- Last gear of a side brush drive in a robot vacuum cleaner; it also carries the brush.
- Datum: the output axis at the lower end of its bearing; heights upward.
- Bearing: a plain bore in PC-ABS, 7.95 across at 0 and 8.1 at 6.9, where a flat face surrounds it.
- Driven by a PA6 pinion, module 0.5, 11 teeth, shift +0.35, 16.5 away, at heights 7.1 to 11.9; the ratio must be 5:1.
- Another gear turns right above, from height 11.9; it can sink by 0.2.
- A fixed pip on the drive's cover keeps the gear down: 2 across, 2.9 from the axis on the side away from the pinion, its tip at height 11.5.
- The brush hub has a square socket, 5.6 wide at -0.3 and 5.47 at -6.5, and a 2.2 mm screw that enters from below.
- 160 rpm, 0.08 N m at most, dusty, never greased again.
- 200,000 a year.

Gear, shaft and brush coupling turn as one, so I mould them as one, in acetal. It slides dry in the PC-ABS bore and against the nylon pinion.

The ratio asks for 55 teeth, shifted by -0.35 to match the pinion at 16.5 mm. At 0.08 N m the tooth force is 5.8 N, small for a face 3.8 mm wide. The teeth and rim end at height 10.9, 1 mm below the gear above. The pip lets this gear rise by up to 0.2 mm, the play in the bearing tips its rim up by 0.4 mm (0.2 / 6.9 x 14), and the gear above can sink 0.2 mm. That is 0.8 mm in all, so with a rim as high as the hub, 0.6 mm below the gear above, the two could rub. The hub stands at 11.3 to meet the pip; only 4 mm from the axis, it tips up by just 0.1 mm and stays clear.

The journal tapers from 7.9 to 7.75 mm with the bore and leaves 0.2 mm, enough for fine dust and heat. Below it a 5.5 mm square with rounded corners enters the hub and takes the torque, so the screw only holds the brush up. Its hole is 1.75 mm.

The web is 2 mm and the rim about 1.7 mm, and the shaft is cored from above. Without a thick lump in the middle, the teeth shrink evenly and stay round.

The part in build123d (millimetres):

```python
"""Side output gear. Output gear, journal and square in one.

The brief's height 0, the lower end of the bearing, is at z = 17.5 here (SIDE_NECK_Z).
"""

import math
from build123d import *

THIN = 2.0
DRAFT = 1.0
DEEP_DRAFT = 0.6
SMALL_PILOT = 1.75
PRESSURE_ANGLE, BACKLASH = 20, 0.06
MOTOR_PINION = (0.5, 12, 0.3)
SIDE_STAGES = [(MOTOR_PINION, (0.5, 60, -0.3)), ((0.5, 11, 0.35), (0.5, 55, -0.35))]
SIDE_LAYERS = [(29.4, 32.4), (24.6, 28.8)]
SIDE_NECK_Z = 17.5
SIDE_JOURNAL = 8
SQUARE = 5.5
HUB_SOCKET_Z = 11
RIM_DROP = 0.4  # teeth and rim end this far below the hub, clear of the gear above


def polar(radius, degrees):
    return radius * math.cos(math.radians(degrees)), radius * math.sin(math.radians(degrees))


def lean(height, draft=DEEP_DRAFT):
    """How far a drafted wall leans over a height."""
    return height * math.tan(math.radians(draft))


def outline(points, corner=0):
    with BuildSketch() as sketch:
        Polygon(*points, align=None)
        if corner:
            fillet(sketch.vertices(), corner)
    return sketch.face()


def box(x0, x1, y0, y1, corner=0):
    return outline([(x0, y0), (x1, y0), (x1, y1), (x0, y1)], corner)


def oblong(at, size, corner=0):
    return box(at[0] - size[0] / 2, at[0] + size[0] / 2, at[1] - size[1] / 2, at[1] + size[1] / 2, corner)


def prism(face, z0, z1):
    return Solid.extrude(face.moved(Pos(0, 0, z0)), (0, 0, z1 - z0))


def drafted(face, z0, z1, draft=DRAFT):
    """A prism that has the outline at z0 and narrows toward z1."""
    solid = Solid.extrude_taper(face, (0, 0, abs(z1 - z0)), draft)
    return (solid if z1 > z0 else solid.mirror(Plane.XY)).moved(Pos(0, 0, z0))


def rod(at, d, z0, z1):
    return Solid.make_cylinder(d / 2, abs(z1 - z0), Plane((at[0], at[1], min(z0, z1))))


def post(at, d, z0, z1, draft=DEEP_DRAFT):
    """A drafted boss or core pin from z0, which is d across at its tip z1."""
    return Solid.make_cone(d / 2 + lean(abs(z1 - z0), draft), d / 2, abs(z1 - z0), Plane((at[0], at[1], z0), x_dir=(1, 0, 0), z_dir=(0, 0, z1 - z0)))


def turned(profile, start=0, sweep=360):
    """A profile of radii and heights, turned about z."""
    return Solid.revolve(outline(profile).moved(Location(Plane.XZ)), sweep, Axis.Z).moved(Rot(0, 0, start))


def join(*solids):
    add(list(solids))


def cut(*solids):
    add(list(solids), mode=Mode.SUBTRACT)


def teeth(gear, turn=0):
    """An involute outline, with a tooth at the angle turn."""
    module, count, shift = gear
    angle, pitch = math.radians(PRESSURE_ANGLE), module * count / 2
    base, tip, root = pitch * math.cos(angle), pitch + module * (1 + shift), pitch - module * (1.25 - shift)
    involute = lambda r: math.tan(a := math.acos(min(base / r, 1))) - a
    half = lambda r: math.degrees((math.pi / 2 + 2 * shift * math.tan(angle) - BACKLASH / module) / count + involute(pitch) - involute(r))
    foot, edges = max(base, root), []
    for k in range(count):
        at, step = turn + 360 * k / count, 360 / count
        rising, falling = ([polar(r, at + way * half(r)) for r in (foot, (foot + tip) / 2, tip)[::-way]] for way in (-1, 1))
        edges += [Edge.make_three_point_arc(*rising), Edge.make_line(rising[-1], falling[0]), Edge.make_three_point_arc(*falling)]
        gap = [polar(r, a) for r, a in ((foot, at + half(foot)), (root, at + half(foot)), (root, at + step - half(foot)), (foot, at + step - half(foot)))]
        edges += [Edge.make_line(a, b) for a, b in zip(gap, gap[1:]) if math.dist(a, b) > 1e-6]
    return Face(Wire(edges))


def root_d(gear):
    return gear[0] * (gear[1] - 2.5 + 2 * gear[2])


def ring(at, outer, inner, z0, z1):
    return turned([(inner / 2, z0), (outer / 2, z0), (outer / 2, z1), (inner / 2, z1)]).moved(Pos(at[0], at[1]))


ORIGIN = (0, 0)

gear, (z0, z1) = SIDE_STAGES[1][1], SIDE_LAYERS[1]
with BuildPart() as part:
    add(prism(teeth(gear, 180 / gear[1]), z0, z1))
    join(post(ORIGIN, SIDE_JOURNAL - 0.25, z0, SIDE_NECK_Z - 0.3), drafted(oblong(ORIGIN, (SQUARE, SQUARE), 0.6), SIDE_NECK_Z - 0.3, HUB_SOCKET_Z, DEEP_DRAFT))
    cut(ring(ORIGIN, root_d(gear) - 3.4, SIDE_JOURNAL, z0 + THIN, z1), ring(ORIGIN, root_d(gear) + 4, root_d(gear) - 4, z1 - RIM_DROP, z1), post(ORIGIN, 3.6, z1, SIDE_NECK_Z + 1), rod(ORIGIN, SMALL_PILOT, HUB_SOCKET_Z, z1))

result = part.part
```
